The lid of a delivery robot consists of a flat inner panel and an outer cover. This is the cover. It sheds rain, carries the operator's colour and is what people touch. Heights are from the panel's brim.

- Brim: 792 x 526 mm, following the body's outline, with a bowed front and rounded corners. The cover's edge sits on it.
- Inside the brim the panel has an upright wall, 24 high, leaning in by 3°. Its outer face is 5.4 mm in from the brim's edge. The cover is fixed to this wall.
- Two stiffening bars run lengthwise, 123 either side of the middle and up to 44 high. They must not touch the cover.
- The lid is lifted by a drive, so weight counts.
- Sun, rain, hands leaning on it.
- 50 a year.

A domed shell of 2.3 mm is light, and its double curvature gives the stiffness that a flat sheet of that thickness would lack under a hand. I vacuum-form it in ABS, which takes paint well; the paint keeps the sun off.

The skirt leans in by 3°, parallel to the panel's wall, so it leaves the tool and keeps an even 3 mm gap for adhesive. The edge rests on the brim and sets the height, so the glue line can take up forming scatter without tilting the cover.

The skirt ends 31 mm above the brim. From there one smooth dome rises to 111 mm, well over the stiffening bars. Only a small patch at the crown is level, so water runs off on all sides. There are no holes: everything is fastened to the panel below.

The model, in build123d:

```python
"""Lid skin, drawn in its place on the robot with the lid shut: z is the height above the ground, and the front is at -x.
The top of the panel's brim is at z = 724.7; LID_SKIRT and the heights in DOME count from its underside, LID_Z."""

import math
from build123d import *

LID_Z = 722
REACH, HALF = 385, 252
BOW = {-1: 760, 1: 1800}
CORNER = {-1: 125, 1: 82}
BOND = 0.2
SKIN_WALL = 2.3
PANEL_WALL = 2.7
BAY_DRAFT = 3
LID_SKIRT, LID_INSET = 34, -11
DOME = [(1, 1, 0, LID_SKIRT), (0.97, 0.92, 0, 86), (0.65, 0.56, -14, 114), (0.03, 0.03, -33, 114)]  # Bezier poles: share of length and width, shift, height


def sin(a):
    return math.sin(math.radians(a))


def cos(a):
    return math.cos(math.radians(a))


def tan(a):
    return math.tan(math.radians(a))


def polar(r, a):
    return Vector(r * cos(a), r * sin(a))


def rounded_line(rows, plane=Plane.XY):
    with BuildLine() as line:
        if len(rows) > 2:
            FilletPolyline(*[row[:2] for row in rows], radius=[row[2] for row in rows[1:-1]])
        else:
            Line(*rows)
    return plane * line.wire()


def corner_of(end):
    """Centre of that end's corner on the +y side, and the angle at which it meets the bow."""
    angle = math.degrees(math.asin((HALF - CORNER[end]) / (BOW[end] - CORNER[end])))
    return Vector(REACH - BOW[end] + (BOW[end] - CORNER[end]) * cos(angle), HALF - CORNER[end]), angle


def plan(inset=0):
    """The body's outline, anticlockwise from the rear end of the -y side."""
    ends = []
    for end in (1, -1):
        centre, angle = corner_of(end)
        side = [centre + polar(CORNER[end] - inset, a) for a in (90, (90 + angle) / 2, angle)]
        ends.append([p * end for p in [*[Vector(p.X, -p.Y) for p in side], Vector(REACH - inset, 0), *side[::-1]]])
    edges = []
    for here, there in (ends, ends[::-1]):
        edges += [Edge.make_three_point_arc(*here[k:k + 3]) for k in (0, 2, 4)] + [Edge.make_line(here[-1], there[0])]
    return Wire(edges)


def swept(rows, outline):
    """The faces of a side, given as rows (inset, z, corner radius), swept round an outline."""
    path = outline()
    return Shell.sweep(rounded_line(rows, Plane(path.position_at(0), x_dir=(0, 1, 0), z_dir=(1, 0, 0))), path).faces()


def level(row, outline):
    return Pos(0, 0, row[1]) * outline(row[0])


def sewn(*faces):
    return Solid(Shell(faces)).fix().clean()


def skirt_inset(z):
    return LID_INSET + (z - LID_Z) * tan(BAY_DRAFT)


PANEL_BRIM = LID_Z + PANEL_WALL


def lid_form(wall=0, foot=PANEL_BRIM + BOND):
    """The solid that lies wall inside the lid's outer face: a skirt, and a dome of eight patches over it."""
    sink = 1 - wall / DOME[-1][3]
    skirt = [(skirt_inset(foot) + wall, foot), (skirt_inset(LID_Z + LID_SKIRT) + wall, LID_Z + LID_SKIRT * sink)]
    patches = []
    for edge in plan(skirt[1][0]).edges():
        weight = cos((edge % 0).get_angle(edge % 1) / 2)
        poles = [edge @ 0, edge @ 0 + (edge % 0) * ((edge @ 1 - edge @ 0).length / 2 / weight), edge @ 1]
        net = [[(p.X * long + shift, p.Y * wide, LID_Z + high * sink) for p in poles] for long, wide, shift, high in DOME]
        patches.append(Face.make_bezier_surface(net, [[1, weight, 1]] * len(DOME)))
    crown = Face(Wire([patch.edges().sort_by(Axis.Z)[-1] for patch in patches]))
    return sewn(Face(level(skirt[0], plan)), *swept(skirt, plan), *patches, crown)


with BuildPart() as skin:
    add(lid_form())
    add(lid_form(SKIN_WALL, LID_Z - 2), mode=Mode.SUBTRACT)

result = skin.part
```
